Between the lifting carriage of a palletizer and its column there is a gap at each side, through which fingers and card dust reach the rails. Cover it from the side; one piece per side, 40 a year.

The datum is the carriage plate's front face. The plate is 25 thick, 476 wide and 519 high. Each of its side edges has three M5 threads, 12.5 behind the datum, at 35, 255 and 480 from the bottom. The column's front edge lies 80 behind the datum, and its sides are 440 apart. The carriage runs up and down at 0.8 m/s and mustn't rub. Frames at its top and bottom reach 248 from the middle. Nothing loads the piece except an occasional knock.

The carriage's edge stands 18 mm outside the column's side, so a flat plate screwed to that edge passes the column without touching. Clearing the column needs no fold, but closing the gap behind does.

The plate is 2 mm DC01, laser-cut, bent and powder-coated. It is 80 deep, from the carriage's front face back to the column's front edge, which hides the rails and blocks from the side; a fold at the rear narrows the 18 mm between skirt and column to 6. It is 519 high, the same as the carriage, so it ends flush with the frames above and below. Its outer face lies at 240, inside their 248.

A flat skirt wouldn't keep fingers out: one fits through an 18 mm slot from behind and reaches the rails round the column's front edge. So the rear edge has a fold 12 mm inward over the full height, which leaves 6 mm to the column's side: too narrow for a finger, and wide enough not to rub. Some card dust still gets through. The same cut shape is bent one way for the left and the other way for the right; the program builds the right one.

Three 5.5 holes sit 12.5 from the front edge, over the threads. The sheet lies on 25 mm of the carriage's edge and reaches 55 beyond it. The holes aren't spaced evenly, but the sheet can be turned over before it is bent, so one cut shape serves both sides.

The part in CadQuery (millimetres):

```python
"""Right carriage skirt; the left one is bent the other way. y runs back from the carriage's front face; z = 0 lies 185 above the bottom edge."""

import cadquery as cq

CLEAR = {3: 3.4, 4: 4.5, 5: 5.5, 6: 6.6, 8: 9, 10: 11, 12: 13.5, 16: 17.5, 20: 22}  # ISO 273 clearance holes

COLUMN_FRONT = -130
GUIDE_HEIGHT = 55
CARRIAGE_T = 25
CARRIAGE_ZS = (-185, 334)
CARRIAGE_BACK = COLUMN_FRONT - GUIDE_HEIGHT
CARRIAGE_Y = CARRIAGE_BACK - CARRIAGE_T
SKIRT_T, SKIRT_FOLD, SKIRT_SCREWS = 2, 12, (-150, 70, 295)  # the fold leaves 6 to the column's side


def make_carriage_skirt():
    """It lies against x = 0; its rear edge is folded inward, toward the column."""
    depth = COLUMN_FRONT - CARRIAGE_Y
    bend = SKIRT_T  # inside radius
    piece = (
        cq.Workplane("XY", origin=(0, 0, CARRIAGE_ZS[0]))
        .moveTo(SKIRT_T, 0)
        .lineTo(SKIRT_T, depth - SKIRT_T - bend)
        .tangentArcPoint((-bend, depth), relative=False)
        .lineTo(-SKIRT_FOLD, depth)
        .lineTo(-SKIRT_FOLD, depth - SKIRT_T)
        .lineTo(-bend, depth - SKIRT_T)
        .tangentArcPoint((0, depth - SKIRT_T - bend), relative=False)
        .lineTo(0, 0)
        .close()
        .extrude(CARRIAGE_ZS[1] - CARRIAGE_ZS[0])
    )
    holes = (
        cq.Workplane("YZ")
        .pushPoints([(CARRIAGE_T / 2, z) for z in SKIRT_SCREWS])
        .circle(CLEAR[5] / 2)
        .extrude(SKIRT_T)
    )
    return piece.cut(holes)


result = make_carriage_skirt()
```
